A depth camera looks out of a recess in a robot's nose and needs a holder on the recess floor.
- Datum: the floor's top, and the line through its two 4.5 mm holes, 22 mm to either side of the middle. Only their undersides can be reached with a tool.
- The camera is 90 mm wide, 25 mm high and 25 mm deep, and weighs 72 g. Its back is 17 mm ahead of the hole line, its axis 26 mm above the floor.
- In its back are two M3 threads, 6 mm deep, 22.5 mm to either side. Its lead leaves from the middle between them.
- A wall stands 12 mm behind the hole line.
- A careless hand may push the camera with 50 N.
- 200 a year.

One fold in 2 mm aluminium 5052 makes an angle: a foot on the floor and an upright against the camera's back. The foot starts 9 mm behind the hole line, clear of the wall. The bracket is 68 mm wide, which takes in both pairs of screws and is narrower than the camera.

As screws can only come from below, the foot has two 5.4 mm holes for press-in M4 nuts. A push at the camera's top edge, 38.5 mm above the floor, strains the foot most at these holes: 50 N × 38.5 mm on 38 mm³ is 51 MPa, and the sheet (temper H32) bears 130 MPa or more before it yields. The upright has two 3.4 mm holes for the camera's screws, and a 16 mm hole between them for the lead. Laser cutting and one bend need no tool of their own; tumbling takes off the sharp edges.

The part in FreeCAD (millimetres):

```python
"""Camera bracket. The recess floor's top is at z = 240 and the line through its holes at y = 370; y points ahead, z up."""

import FreeCAD as App
import Part
from FreeCAD import Vector

NOSE = 415
SKIN = 2
LEDGE_Z = 240
CLINCH_HOLE = 5.4
DEPTH_CAMERA, DEPTH_Z, DEPTH_SCREW_X = (90, 25, 25), LEDGE_Z + 26, 22.5
BRACKET_SCREWS = [(-22, 370), (22, 370)]
CLEAR = {3: 3.4, 4: 4.5, 5: 5.5, 6: 6.6, 8: 9}


def bend(shape, y, z, r):
    """The shape with its edge along x at (y, z) rounded."""
    edges = [e for e in shape.Edges if e.CenterOfMass.isEqual(Vector(0, y, z), 1e-4)]
    return shape.makeFillet(r, edges)


def holes(points, d, depth, direction):
    return [Part.makeCylinder(d / 2, depth, p, direction) for p in points]


DEPTH_BACK = NOSE - SKIN - 1 - DEPTH_CAMERA[2]
DEPTH_SCREWS = [(s * DEPTH_SCREW_X, 0) for s in (1, -1)]

start, top = BRACKET_SCREWS[0][1] - 9, DEPTH_Z + 14
section = [
    (start, LEDGE_Z),
    (DEPTH_BACK, LEDGE_Z),
    (DEPTH_BACK, top),
    (DEPTH_BACK - SKIN, top),
    (DEPTH_BACK - SKIN, LEDGE_Z + SKIN),
    (start, LEDGE_Z + SKIN),
]
profile = Part.makePolygon([Vector(-34, y, z) for y, z in [*section, section[0]]])
bracket = Part.Face(profile).extrude(Vector(68, 0, 0))
bracket = bend(bracket, DEPTH_BACK, LEDGE_Z, 2 + SKIN)
bracket = bend(bracket, DEPTH_BACK - SKIN, LEDGE_Z + SKIN, 2)

up, back = Vector(0, 0, 1), Vector(0, -1, 0)
bracket = bracket.cut([
    *holes([Vector(x, y, LEDGE_Z) for x, y in BRACKET_SCREWS], CLINCH_HOLE, SKIN, up),
    *holes([Vector(x, DEPTH_BACK, DEPTH_Z + z) for x, z in DEPTH_SCREWS], CLEAR[3], SKIN, back),
    *holes([Vector(0, DEPTH_BACK, DEPTH_Z)], 16, SKIN, back),
])

result = bracket
Part.show(result)
```
